The last gear of a small robot car's drive has to turn the road wheel and carry its share of the car. Distances run outward from the gearbox's middle plane, in mm.

- Driving pinion: acetal, 10 teeth, module 0.75, 20°, shift +0.3, 11.25 away, toothed from 4.9 to 7.65; ratio 2:1. Its wheel, radius 7.9, lies below 4.9.
- A loose gear on the same axis ends at 5.55.
- Housing wall from 8.1; bearing bore 5.52, up to 10.7.
- Road wheel: fits a shaft 5.4 round and 3.7 over two flats, stops on a shoulder at 11, and takes a shaft tip at 18.4.
- A steel pin, 2 square with its corners rounded to 2.5, ties this part to the shaft's other half and ends at 11.
- 0.14 N m when blocked; 7 N of wheel load at 28; 200 rpm, greased.
- 40,000 a year.

Gear and shaft are one moulding, so the wheel's torque crosses no joint on its way from the teeth. It is nylon PA6: tough under shock, and unlike the acetal pinion.

The gear has 20 teeth, 2 mm wide, with full round roots, since a blocked wheel puts 0.14 / 0.0075 = 19 N on them. The flatted shaft also bears that torque: counting only a 3.7 mm round with the 1.8 mm hole in its tip, the shear is about 15 MPa. At the shoulder the wheel's load bends it by 7 x 17 = 119 N mm, about 11 MPa that reverses every turn; its life is to be tested.

The wheel hangs far outside the bearing, so the steel pin has to take over the bending. Its socket is 5.3 mm deep and reaches right through the bearing's length. It is 1.94 mm across, so that it grips.

A 7 mm collar stands 0.15 mm from the housing wall and takes side thrust. The journal is 5.4 mm, which leaves 0.12 mm of play in the bore.

The model, in build123d:

```python
"""Output gear."""

import math
from build123d import *

BOX_T = 18.8
BOX_WALL = 1.3
BOX_IN = BOX_T / 2 - BOX_WALL
SHAFT_D, SHAFT_FLATS, SHAFT_TIP, SHAFT_SHOULDER = 5.4, 3.7, 18.4, 11  # TT output shaft
SHAFT_HOLE, SHAFT_HOLE_L, COLLAR_D, COLLAR_T, SLEEVE_D = 1.8, 6, 7, 1.2, 5
SQUARE, SQUARE_L, SQUARE_FOOT = 2, 20, -9  # steel pin that ties both shaft ends by its squares
JOURNAL_D = 2.5  # the pin's round middle, on which the second gear runs
END_PLAY = 0.15
PIN_GRIP = 0.06
LEAD_IN = 0.3
MODULE, PRESSURE_ANGLE, SHIFT, BACKLASH = 0.5, 20, 0.3, 0.1
LAST_MODULE = 0.75
OUTPUT_TEETH = 20
OUTPUT_FORM = (-SHIFT, 0.7, 1.55)
OUTPUT_Z = 5.7
GEAR_FACE = 2
UP = (Align.CENTER, Align.CENTER, Align.MIN)
DOWN = (Align.CENTER, Align.CENTER, Align.MAX)


def polar(radius, degrees):
    return radius * math.cos(math.radians(degrees)), radius * math.sin(math.radians(degrees))


def half_tooth(teeth, shift, radius, module=MODULE):
    """Half the angle that an involute tooth takes up at this radius, in degrees."""
    angle, pitch = math.radians(PRESSURE_ANGLE), module * teeth / 2
    thickness = module * (math.pi / 2 + 2 * shift * math.tan(angle)) - BACKLASH / 2
    there = math.acos(min(pitch * math.cos(angle) / radius, 1))
    return math.degrees(thickness / (2 * pitch) + math.tan(angle) - angle - math.tan(there) + there)


def spur(teeth, form, module=MODULE, round_root=False):
    """A spur gear's outline with a tooth on +x. A round root is one arc, tangent to both flanks."""
    pitch, (shift, over, under) = module * teeth / 2, form
    root, tip = pitch - module * under, pitch + module * over
    start = max(root, pitch * math.cos(math.radians(PRESSURE_ANGLE)))
    flank = [(r, half_tooth(teeth, shift, r, module)) for r in (start, 0.6 * start + 0.4 * tip, tip)]
    foot, land, step = flank[0][1], flank[-1][1], 360 / teeth
    gap = math.radians(step / 2 - foot)
    heel = root * math.cos(gap) / (1 - math.sin(gap)) if round_root else root  # where the flank begins
    with BuildSketch(mode=Mode.PRIVATE) as outline:
        with BuildLine(mode=Mode.PRIVATE) as tooth:
            for way in (1, -1):
                ThreePointArc(*[polar(r, way * angle) for r, angle in flank])
                if start > heel:
                    Line(polar(heel, way * foot), polar(start, way * foot))
            Line(polar(tip, -land), polar(tip, land))
            if round_root:
                ThreePointArc(polar(heel, foot), polar(root, step / 2), polar(heel, step - foot))
            else:
                Line(polar(root, foot), polar(root, step - foot))
        make_face([edge.rotate(Axis.Z, k * step) for k in range(teeth) for edge in tooth.edges()])
    return outline.sketch


def shaft_stub(foot, socket):
    """Collar, journal and flatted tip of a shaft end, over a square socket. foot and socket count from the gearbox's middle; the foot is z = 0."""
    collar, tip = BOX_IN - END_PLAY - foot, SHAFT_TIP - foot
    with BuildPart(mode=Mode.PRIVATE) as stub:
        Cylinder(SHAFT_D / 2, tip, align=UP)
        chamfer(stub.edges().group_by(Axis.Z)[-1], LEAD_IN)
        with Locations((0, 0, SHAFT_SHOULDER - foot)), GridLocations(0, SHAFT_FLATS + SHAFT_D, 1, 2):
            Box(SHAFT_D, SHAFT_D, SHAFT_TIP, align=UP, mode=Mode.SUBTRACT)
        chamfer(stub.faces().sort_by(Axis.Z)[-1].edges().filter_by(GeomType.LINE), LEAD_IN)
        with Locations((0, 0, collar)):
            Cylinder(COLLAR_D / 2, COLLAR_T, align=DOWN)
        with Locations((0, 0, tip)):
            Hole(SHAFT_HOLE / 2, SHAFT_HOLE_L)
        with BuildSketch():
            Rectangle(SQUARE - PIN_GRIP, SQUARE - PIN_GRIP)
            Circle((JOURNAL_D - PIN_GRIP) / 2, mode=Mode.INTERSECT)
        extrude(amount=socket - foot, mode=Mode.SUBTRACT)
        chamfer(stub.faces().sort_by(Axis.Z)[0].inner_wires()[0].edges(), LEAD_IN)
    return stub.part


with BuildPart() as gear:
    extrude(spur(OUTPUT_TEETH, OUTPUT_FORM, LAST_MODULE, round_root=True), GEAR_FACE)
    Cylinder(SLEEVE_D / 2, GEAR_FACE, align=UP, mode=Mode.SUBTRACT)
    add(shaft_stub(OUTPUT_Z, SQUARE_FOOT + SQUARE_L))

result = gear.part
```
